A servo motor's stator is a ring of twelve separately wound teeth, each a stack 24 mm long; this part is one sheet of one tooth. The ring sits in an aluminium frame bored to 56.00 mm and shrunk on hot, which must still grip at 85 °C. Inside turns a ten-pole rotor 33 mm across, which sends up to 0.16 mWb through each tooth. Every tooth takes 66 turns of wire, 0.45 mm over the enamel, on 0.2 mm film. Plastic end caps locate by a peg 2.5 mm long radially and 1.2 wide, centred 25.4 mm from the axis. Neighbouring teeth must line up without welding, and the sheets of a stack must hold together for winding. At 100,000 motors the need is 57.6 million sheets a year.

Tens of millions of sheets call for a progressive die, and alternating flux for electrical steel; I use M400-50A, 0.5 mm thick. The die also half-shears two 1.3 mm pegs, 0.25 high, which lock each sheet into the next, so that a stack can leave the press ready to wind. Pegs on every sheet would lock each stack to the one before it as well. In the first of every 48 sheets the die therefore pierces both places right through, 1.3 mm across, instead of half-shearing them; the second sheet's pegs grip in these holes, the stacks part, and no peg stands out against an end cap. The program draws one of the other 47 sheets, or the first when FIRST_SHEET is True.

The tooth is 4.6 mm wide: 0.16 mWb / (4.6 × 24 mm) = 1.45 T, below hard saturation. The yoke carries half of that and is 2.6 mm thick at the joint, where it sees 1.3 T. The shoe spreads to 7.4 mm at a 34 mm bore, which leaves a 0.5 mm air gap to the rotor.

Each sheet spans 30°. A 0.58 mm radius rib on one edge enters a 0.6 mm radius groove on the next, so the ring closes in line. The outside is 56.08 mm across, for 0.08 mm of interference, of which half is left at 85 °C. A 2.6 x 1.3 slot takes the cap's peg; it crowds the flux locally at the tooth's root.

The model, in FreeCAD:

```python
"""Stator lamination."""

import math
import FreeCAD as App
import Part
from FreeCAD import Vector

SIDE = 60
HALF = SIDE / 2
SHRINK_FIT = 0.08  # of the frame on the stator; half of it is left at 85 C
TEETH = 12
STATOR_OD = 56
STATOR_BORE = 34
SHEET = 0.5
TOOTH_W, YOKE_X, SHOE_X, SHOE_TIP, SHOE_W, SLOT_R = 4.6, 24.6, 18, 17.2, 7.4, 0.3
RIB_AT_R, RIB_R = 26.7, 0.6  # rib and groove between segments
PEG_X = 25.4
PEG_L = 2.6
PEG_W = 1.3
STATOR_LOCKS, LOCK_PEG, LOCK_PEG_H, LOCK_GRIP = ((19.8, 0), (22.4, 0)), 1.3, 0.25, 0.02  # half-sheared pegs that lock each sheet into the next
FIRST_SHEET = False  # True draws the first sheet of each stack, pierced right through so that it doesn't lock into the stack before


def polar(r, angle):
    return Vector(r * math.cos(math.radians(angle)), r * math.sin(math.radians(angle)), 0)


def prism(curves):
    """A sheet-thick solid from the curves around its profile."""
    wire = Part.Wire([c.toShape() for c in curves])
    return Part.Face(wire).extrude(Vector(0, 0, SHEET))


def outline(corners):
    """A sheet-thick solid through corners (x, y) or (x, y, radius)."""
    points = [Vector(c[0], c[1], 0) for c in corners]
    solid = Part.Face(Part.makePolygon(points + points[:1])).extrude(Vector(0, 0, SHEET))
    for x, y, *radius in corners:
        if any(radius):
            middle = Vector(x, y, SHEET / 2)
            solid = solid.makeFillet(radius[0], [e for e in solid.Edges if e.CenterOfMass.distanceToPoint(middle) < 1e-4])
    return solid


half, out = 180 / TEETH, (STATOR_OD + SHRINK_FIT) / 2
bore = STATOR_BORE / 2
slot = [(0, SHOE_W / 2), (SHOE_TIP, SHOE_W / 2, SLOT_R), (SHOE_X, TOOTH_W / 2, SLOT_R), (YOKE_X, TOOTH_W / 2, SLOT_R), (YOKE_X, HALF), (0, HALF)]

# segment of the ring, with the groove on one side and the rib on the other
rib_r = RIB_R - 0.02
groove_in, groove_out = polar(RIB_AT_R - RIB_R, -half), polar(RIB_AT_R + RIB_R, -half)
groove_mid = polar(RIB_AT_R, -half) + polar(RIB_R, 90 - half)
rib_in, rib_out = polar(RIB_AT_R - rib_r, half), polar(RIB_AT_R + rib_r, half)
rib_mid = polar(RIB_AT_R, half) + polar(rib_r, 90 + half)
lamination = prism([
    Part.LineSegment(polar(bore, -half), groove_in),
    Part.Arc(groove_in, groove_mid, groove_out),
    Part.LineSegment(groove_out, polar(out, -half)),
    Part.Arc(polar(out, -half), polar(out, 0), polar(out, half)),
    Part.LineSegment(polar(out, half), rib_out),
    Part.Arc(rib_out, rib_mid, rib_in),
    Part.LineSegment(rib_in, polar(bore, half)),
    Part.Arc(polar(bore, half), polar(bore, 0), polar(bore, -half)),
])

# winding slots on both sides of the tooth
winding = outline(slot)
lamination = lamination.cut(winding)
lamination = lamination.cut(winding.mirror(Vector(0, 0, 0), Vector(0, 1, 0)))

# peg slot
x1, x2 = PEG_X - (PEG_L - PEG_W) / 2, PEG_X + (PEG_L - PEG_W) / 2
r = PEG_W / 2
lamination = lamination.cut(prism([
    Part.LineSegment(Vector(x1, -r, 0), Vector(x2, -r, 0)),
    Part.Arc(Vector(x2, -r, 0), Vector(x2 + r, 0, 0), Vector(x2, r, 0)),
    Part.LineSegment(Vector(x2, r, 0), Vector(x1, r, 0)),
    Part.Arc(Vector(x1, r, 0), Vector(x1 - r, 0, 0), Vector(x1, -r, 0)),
]))

for x, y in STATOR_LOCKS:
    lamination = lamination.cut(Part.makeCylinder(LOCK_PEG / 2, SHEET if FIRST_SHEET else LOCK_PEG_H, Vector(x, y, 0)))
    if not FIRST_SHEET:
        lamination = lamination.fuse(Part.makeCylinder((LOCK_PEG + LOCK_GRIP) / 2, LOCK_PEG_H, Vector(x, y, SHEET)))

result = lamination.removeSplitter()
Part.show(result)
```
